A 250 g laser scanner is pushed up through an opening in the 5 mm steel floor of an indoor robot, and this part holds it there and lets it drop out for service. Taking the scanner's axis as datum, its 56 x 56 mm base has four M4 threads, 8 mm deep, on a 44 x 44 mm square, and must sit level with the floor's underside. The opening reaches 31 mm to each side, 31 mm ahead and 43 mm behind; around it the floor has M4 threads through it at 80 mm across by 56 mm fore and aft, and it ends 57 mm ahead of the axis. The load is the scanner's weight and knocks from door sills, with damp floors 112 mm below. We need 150 a year.

The scanner's seat and the floor's underside lie in one plane, so a flat plate does the whole job. I laser-cut it from 3 mm S235, deburr it and zinc plate it against damp from the floor.

The plate is 96 x 72 mm with 6 mm corners. That puts 8 mm of metal from each outer hole's centre to the edge. Four 4.5 mm holes on the 44 mm square hold the scanner, and four at 80 x 56 mm hold the plate, so the scanner can be screwed on first and the pair lifted in together.

At 3 mm, an M4 x 8 screw reaches 5 mm into its thread. That is the full thickness of the floor, and it stays clear of the bottom of the scanner's 8 mm threads, so one screw serves all eight places. A slot of 7 mm stays open behind the plate.

The model, in CadQuery:

```python
"""Scanner plate, drawn where it sits in the robot: z = 0 is the ground and the front is toward -Y.

The scanner's axis is at x = 0, y = -211; the plate's top, z = 112, lies on the underside of the robot's steel floor.
"""

import cadquery as cq

SIDES = (-1, 1)
CLEAR = {3: 3.4, 4: 4.5, 5: 5.5, 6: 6.6, 8: 9}


def grid(across, along, x=0, y=0):
    """The corners of a rectangle about (x, y); two places if one side is 0."""
    return sorted({(x + i * across / 2, y + k * along / 2) for i in SIDES for k in SIDES})


CHASSIS_Z = 112
SCANNER_Y = -211
SCANNER_HOLES = 44
SCANNER_PLATE = (96, 72, 6)
SCANNER_PLATE_SCREWS = grid(80, 56, y=SCANNER_Y)
PLATE_T = 3

width, depth, corner = SCANNER_PLATE

result = (
    cq.Workplane("XY", origin=(0, 0, CHASSIS_Z - PLATE_T))
    .center(0, SCANNER_Y)
    .rect(width, depth)
    .extrude(PLATE_T)
    .edges("|Z")
    .fillet(corner)
    .cut(
        cq.Workplane("XY", origin=(0, 0, CHASSIS_Z - PLATE_T))
        .pushPoints([*SCANNER_PLATE_SCREWS, *grid(SCANNER_HOLES, SCANNER_HOLES, y=SCANNER_Y)])
        .circle(CLEAR[4] / 2)
        .extrude(PLATE_T)
    )
)
```
